Design the door that closes a drone's battery bay and continues the body's curved side. Measure x outward from the drone's centre and z from the body's seam. The body's rim is an ellipse with half axes of 96 mm across and 73 mm up, swept round the centre at a radius of 154 mm. The door frame's face is at x = 224, with 2 mm of foam on it that must be squeezed to 1.4; the foam is left out for 44 mm at the hinge, where water drains. A 3 mm hinge pin, 40 mm long, runs along y at x = 229.5, z = −49; the frame's lug fills the middle 19.2 mm and runs in to the frame's face at z = −41, 7 mm thick at the pin and 6 at the face. An M4 captive screw sits at y = 0, z = 39; its ferrule needs a 7 mm hole in a 6 mm seat, and its knob is 14 mm across. The pack ends at x = 224, its handle, 46 mm wide, at 240. Two foam pads, 14 × 30 × 8 mm, must press on the pack, squeezed by about 30%; a separate catch holds it, and reaches out to x = 237 between y = 42 and 49.5. Showers and dust. 200 a year.

A curved skin with posts, knuckles and a recessed screw seat would need slides in a mould. At 200 a year I print it from PA12 powder, which needs no tool.

- The skin is 2 mm thick and follows the body's surface. Its rim starts at x = 225.4, and ends in a 1 mm land rather than a feather edge.
- A ring round the screw reaches in to the frame at x = 224. It is the hard stop that leaves the foam 1.4 mm thick, however hard the knob is turned.
- The screw's seat is 6 mm thick, at the bottom of an 18 mm recess that clears the 14 mm knob.
- Two 12 mm posts at y = ±32 carry plates for the pads at x = 229.5. That leaves 5.5 mm for 8 mm of foam, and the posts stand either side of the handle.
- The knuckles span 40 mm with a 20 mm gap for the lug. Their bore is 3.3 mm, so the door turns freely on the pin.
- The skin is cut to the lug's own outline with 0.5 mm of room, so it closes in front of the lug. A plain 10 mm radius cut round the pin would clear the lug too, but it goes through the skin and leaves a hole 20 mm wide and over 4 mm across, which lets in spray and dust. Fine dust can still enter by the 0.5 mm gap at the lug and by the 1.4 mm drain slit under the rim.

CAD program (build123d, mm):

```python
"""Battery door."""

import functools
import math
from build123d import *

CAPTIVE = {3: (6, 11, 4), 4: (7, 14, 5)}
DOWEL_D = 3
SAUCER_R, SAUCER_RIM, SAUCER_H = 250, 96, 73  # outer radius; half axes of the elliptic rim
GASKET_GAP = 1.4
PACK_X = 24
PACK_L = 200
DOOR_X = 224
DOOR_WALL = 2
RIM_LAND = 1  # the rims of the door and its frame end in a land, not in a feather edge
DOOR_PIN_X, DOOR_PIN_Z, DOOR_KNUCKLE, DOOR_LUG, DOOR_PIN_L = 229.5, -49, 3.5, 20, 40
DOOR_LUG_GAP = 0.5  # between the frame's lug and the skin
DOOR_LOCK_Z, DOOR_SEAT, DOOR_PAD_Y = 39, 6, 32
PAD = (14, 30, 8)
DOOR_PAD_SQUEEZE = 2.5
DOOR_PAD_X = PACK_X + PACK_L + PAD[2] - DOOR_PAD_SQUEEZE
BASE = (Align.CENTER, Align.CENTER, Align.MIN)


def belt(*circles):
    """The outline of a belt drawn anticlockwise round circles (x, y, radius)."""
    pairs = list(zip(circles, circles[1:] + circles[:1]))
    normals = [math.atan2(b[1] - a[1], b[0] - a[0]) - math.acos((a[2] - b[2]) / math.dist(a[:2], b[:2])) for a, b in pairs]

    def on(circle, angle):
        return circle[0] + circle[2] * math.cos(angle), circle[1] + circle[2] * math.sin(angle)

    with BuildSketch() as sketch:
        with BuildLine():
            for (a, b), this, following in zip(pairs, normals, normals[1:] + normals[:1]):
                Line(on(a, this), on(b, this))
                ThreePointArc(on(b, this), on(b, this + (following - this) % math.tau / 2), on(b, following))
        make_face()
    return sketch.sketch


@functools.cache
def saucer(wall=0):
    with BuildPart() as part:
        with BuildSketch(Plane.XZ):
            Rectangle(SAUCER_R - SAUCER_RIM, 2 * (SAUCER_H - wall), align=(Align.MIN, Align.CENTER))
            with Locations((SAUCER_R - SAUCER_RIM, 0)):
                Ellipse(SAUCER_RIM - wall, SAUCER_H - wall)
        revolve(axis=Axis.Z)
    return part.part


DOOR_PIN = Location((DOOR_PIN_X, 0, DOOR_PIN_Z), (90, 0, 0))
DOOR_LOCK = Plane.YZ.offset(DOOR_X).shift_origin((DOOR_X, 0, DOOR_LOCK_Z))


def bay_outline(x, wall=0):
    """The saucer's section at x, seen along the bay."""
    plane = Plane.YZ.offset(x)
    return plane.to_local_coords(section(saucer(wall), plane, mode=Mode.PRIVATE))


rim = DOOR_X + GASKET_GAP
with BuildPart() as fittings:
    with BuildSketch(Plane.YZ.offset(DOOR_PAD_X)):  # posts for the pads that keep the battery home
        with Locations((-DOOR_PAD_Y, 0), (DOOR_PAD_Y, 0)):
            Circle(6)
    extrude(amount=SAUCER_R - DOOR_X)
    with Locations((DOOR_PAD_X, -DOOR_PAD_Y, 0), (DOOR_PAD_X, DOOR_PAD_Y, 0)):
        Box(DOOR_WALL, *PAD[:2], align=(Align.MIN, Align.CENTER, Align.CENTER))
    with BuildSketch(DOOR_LOCK):
        Circle(11)
    extrude(amount=SAUCER_R - DOOR_X)
    add(saucer(DOOR_WALL / 2), mode=Mode.INTERSECT)
with BuildPart() as door:
    add(saucer())
    add(saucer(DOOR_WALL), mode=Mode.SUBTRACT)
    add(fittings.part)
    extrude(Plane.YZ.offset(rim) * bay_outline(rim + RIM_LAND), amount=SAUCER_R - DOOR_X, dir=(1, 0, 0), mode=Mode.INTERSECT)
    with BuildSketch(Plane.XZ):  # room for the frame's lug; the skin closes in front of it
        add(belt((DOOR_PIN_X, DOOR_PIN_Z, DOOR_KNUCKLE + DOOR_LUG_GAP), (DOOR_X, DOOR_PIN_Z + 8, 3 + DOOR_LUG_GAP)))
    extrude(amount=DOOR_LUG / 2, both=True, mode=Mode.SUBTRACT)
    for start in (-DOOR_PIN_L / 2, DOOR_LUG / 2):  # the knuckles, either side of the lug
        with BuildSketch(Plane.XZ.offset(start)):
            add(belt((DOOR_PIN_X, DOOR_PIN_Z, DOOR_KNUCKLE), (DOOR_PIN_X + 1, DOOR_PIN_Z + 6.5, 3)))
        extrude(amount=(DOOR_PIN_L - DOOR_LUG) / 2)
    with Locations(DOOR_PIN):
        Cylinder(DOWEL_D / 2 + 0.15, 2 * DOOR_PIN_L, mode=Mode.SUBTRACT)
    with Locations(DOOR_LOCK.offset(DOOR_SEAT)):
        Cylinder(9, SAUCER_R - DOOR_X, align=BASE, mode=Mode.SUBTRACT)
        Hole(CAPTIVE[4][0] / 2, DOOR_SEAT)
    with BuildSketch(DOOR_LOCK):  # the boss that seats on the frame and sets the gasket's squeeze
        Circle(5.5)
        Circle(CAPTIVE[4][0] / 2, mode=Mode.SUBTRACT)
    extrude(amount=2 * GASKET_GAP)

result = door.part
```
